The lower belt of a walking brace is a 1 mm fabric skin round the pelvis. It needs padding over its whole inner face; one per brace, ten a year.

Between the skin's inner faces there are 356 mm at the hips, for a wearer of 330 mm over clothes. Heights are from the belt's datum plane, lower and upper edge of the skin:

- front tips: -134 and -52
- start of the front corners: -68 and 30
- end of the front corners: -60 and 42
- start of the rear corners: -52 and 48
- across the back: 50 and 138

In plan the skin's inner face runs straight for 222 mm across the back, then turns forward through 90° at rear corners of radius 67 mm. The straight sides are short, 5 mm on the wearer's right and 6 mm on the left. Front corners of radius 24 mm follow, turning 77° on the right and 75° on the left. From there it is straight to the tips, 163 mm on the right and 178 mm on the left.

Two M5 screws clamp the skin to a metal band behind it, 72 mm either side of the middle at height 107. Inside, each has a 15 mm washer, and washer and head stand in 3.75 mm. They must clamp the skin alone, or they work loose. A thicker pad is glued over that area later.

The screw heads set the thickness. They stand 3.75 mm in, so 5 mm of foam buries them with 1.25 mm to spare. It also leaves 346 mm between the sides for a body of 330 mm, so the belt can still be drawn snug.

The foam is cut flat in one piece and wrapped into the skin. Its edges follow the skin's, from the low front tips up to the back, so no bare fabric edge meets the body and the two can be sewn together along the rim.

At each screw there is a 17 mm hole, 1 mm clear of the washer all round. The washer then lies on the fabric, and no soft layer is left in the clamped joint to settle. The holes need no cover of their own, as the later pad closes them.

The model, in CadQuery:

```python
"""Pelvic padding."""

import math
import cadquery as cq

SKIN_T = 1
HEAD_ROOM = 17  # the belts' screws clamp the skin only: their heads lie in holes of the padding, under a second layer
BAND_T = 6
BAND_X = 176
BAND_BACK = 60
BAND = [(0, -68, 0), (-BAND_X, -28, 22), (-BAND_X, BAND_BACK, 65), (BAND_X, BAND_BACK, 65), (BAND_X, -28, 22), (-12, -80, 0)]
BAND_EDGE = [(-134, -52), (-68, 30), (-60, 42), (-52, 48), (50, 138)]  # lower and upper edge: at the front, both ends of the side bend, the side, the back
SACRAL_H = (92, 122)
SACRAL_SCREWS = (-72, 72)

PADDING_T = BAND_T - SKIN_T
OUTER, INNER = BAND_T / 2 - SKIN_T, -BAND_T / 2  # the padding's faces, outward from the band's middle


def polar(r, angle, at=(0, 0)):
    return at[0] + r * math.cos(math.radians(angle)), at[1] + r * math.sin(math.radians(angle))


def marks(path):
    """The ends of a path's straights and bends: (centre of the bend, radius, outward angle)."""
    normals = [math.degrees(math.atan2(b[1] - a[1], b[0] - a[0])) + 90 for a, b in zip(path, path[1:])]
    out = [(path[0][:2], 0, normals[0])]
    for (x, y, r), before, after in zip(path[1:-1], normals, normals[1:]):
        reach = r / math.cos(math.radians(before - after) / 2)
        centre = polar(-reach, (before + after) / 2, (x, y))
        out += [(centre, r, before), (centre, r, after)]
    return out + [(path[-1][:2], 0, normals[-1])]


def straight(a, b, edge_a, edge_b):
    """A flat length of the padding, drawn on its outer face."""
    start, end = (polar(r + OUTER, angle, centre) for centre, r, angle in (a, b))
    length = math.dist(start, end)
    plane = cq.Plane(
        origin=(*start, 0),
        xDir=(end[0] - start[0], end[1] - start[1], 0),
        normal=(*polar(-1, a[2]), 0),
    )
    return (
        cq.Workplane(plane)
        .polyline([(0, edge_a[0]), (length, edge_b[0]), (length, edge_b[1]), (0, edge_a[1])])
        .close()
        .extrude(PADDING_T)
    )


def bend(a, b, edge_a, edge_b):
    """A bent length of the padding. Its edges slope, and stay square to the sheet."""
    centre, r, first = a
    last = b[2]
    middle = (first + last) / 2
    low, high = min(edge_a[0], edge_b[0]) - 1, max(edge_a[1], edge_b[1]) + 1
    sheet = (
        cq.Workplane("XY", origin=(0, 0, low))
        .moveTo(*polar(r + OUTER, first, centre))
        .threePointArc(polar(r + OUTER, middle, centre), polar(r + OUTER, last, centre))
        .lineTo(*polar(r + INNER, last, centre))
        .threePointArc(polar(r + INNER, middle, centre), polar(r + INNER, first, centre))
        .close()
        .extrude(high - low)
    )
    sections = []
    for k in range(7):
        angle = first + (last - first) * k / 6
        z0, z1 = (u + (v - u) * k / 6 for u, v in zip(edge_a, edge_b))
        outer = polar(r + OUTER + 0.3, angle, centre)
        inner = polar(r + INNER - 0.3, angle, centre)
        points = [cq.Vector(*p, z) for p, z in ((outer, z0), (inner, z0), (inner, z1), (outer, z1))]
        sections.append(cq.Wire.makePolygon(points, close=True))
    return sheet.intersect(cq.Workplane(obj=cq.Solid.makeLoft(sections)))


stations = marks(BAND)
edges = [*BAND_EDGE, *BAND_EDGE[::-1]]

padding = straight(*stations[:2], *edges[:2])
for k in range(1, len(stations) - 1):
    piece = bend if k % 2 else straight
    padding = padding.union(piece(*stations[k:k + 2], *edges[k:k + 2]))

screw_heads = (
    cq.Workplane("XZ", origin=(0, BAND_BACK + OUTER + 1, 0))
    .pushPoints([(x, sum(SACRAL_H) / 2) for x in SACRAL_SCREWS])
    .circle(HEAD_ROOM / 2)
    .extrude(PADDING_T + 2)
)

result = padding.cut(screw_heads)
```
